When a scooter's shock absorber runs out of travel, this part has to soften the end. It lives on the 12 mm damper rod, inside the coil spring, and must stay at the bottom of the rod by itself.

From the hub's end face, which is 30 mm across its flats: a hexagon nut, 18 mm across flats and 6 mm high, sits round the rod on that face. At full extension the damper's flat metal end is 75.5 mm away, with a 13 mm hole round the rod. Leave at least 55 mm of free travel, then stop the rest within about 10 mm. The spring's inside is 44 mm, so allow for bulging.

Its share of a 5,000 N blow is about 1,500 N; spring and gas take the rest. Temperature -20 to +40 °C, with spray. Make 20,000 a year.

A height of 18.5 mm leaves 75.5 - 18.5 = 57 mm of free travel. The stop is moulded in natural rubber, which recovers quickly between blows.

Its 11.5 mm bore grips the 12 mm rod, so it needs no clip. The nut's corners measure 20.8 mm, so a pocket 21 mm across and 6 mm deep drops over it and lets the stop sit flat on the hub.

The outside is 30 mm, matching the hub's flats and leaving 7 mm all round to the spring for bulging. The top 6 mm tapers to a 19 mm nose, with a 5 mm rounding where the taper begins. The small nose yields first, and the full section then stiffens it. I expect about 7 mm of crush, which leaves 11.5 mm of height, still clear of the nut. The force over that crush needs a press test.

The part in CadQuery (millimetres):

```python
"""Bump stop."""

import math

import cadquery as cq

ROD_NUT_H = 6
BUMP_POCKET_D = 21
BUMP_D, BUMP_L, BUMP_NOSE_D, BUMP_NOSE_L, GRIP_BORE = 30, 18.5, 19, 6, 11.5
BUMP_ROUNDING = 5

# The rounding between the cylindrical side and the conical nose
shoulder = BUMP_L - BUMP_NOSE_L
slope = math.atan2((BUMP_D - BUMP_NOSE_D) / 2, BUMP_NOSE_L)
setback = BUMP_ROUNDING * math.tan(slope / 2)

result = (
    cq.Workplane("XZ")
    .moveTo(BUMP_POCKET_D / 2, 0)
    .lineTo(BUMP_D / 2, 0)
    .lineTo(BUMP_D / 2, shoulder - setback)
    .tangentArcPoint(
        (BUMP_D / 2 - setback * math.sin(slope), shoulder + setback * math.cos(slope)),
        relative=False,
    )
    .lineTo(BUMP_NOSE_D / 2, BUMP_L)
    .lineTo(GRIP_BORE / 2, BUMP_L)
    .lineTo(GRIP_BORE / 2, ROD_NUT_H)
    .lineTo(BUMP_POCKET_D / 2, ROD_NUT_H)
    .close()
    .revolve(360, (0, 0), (0, 1))
)
```
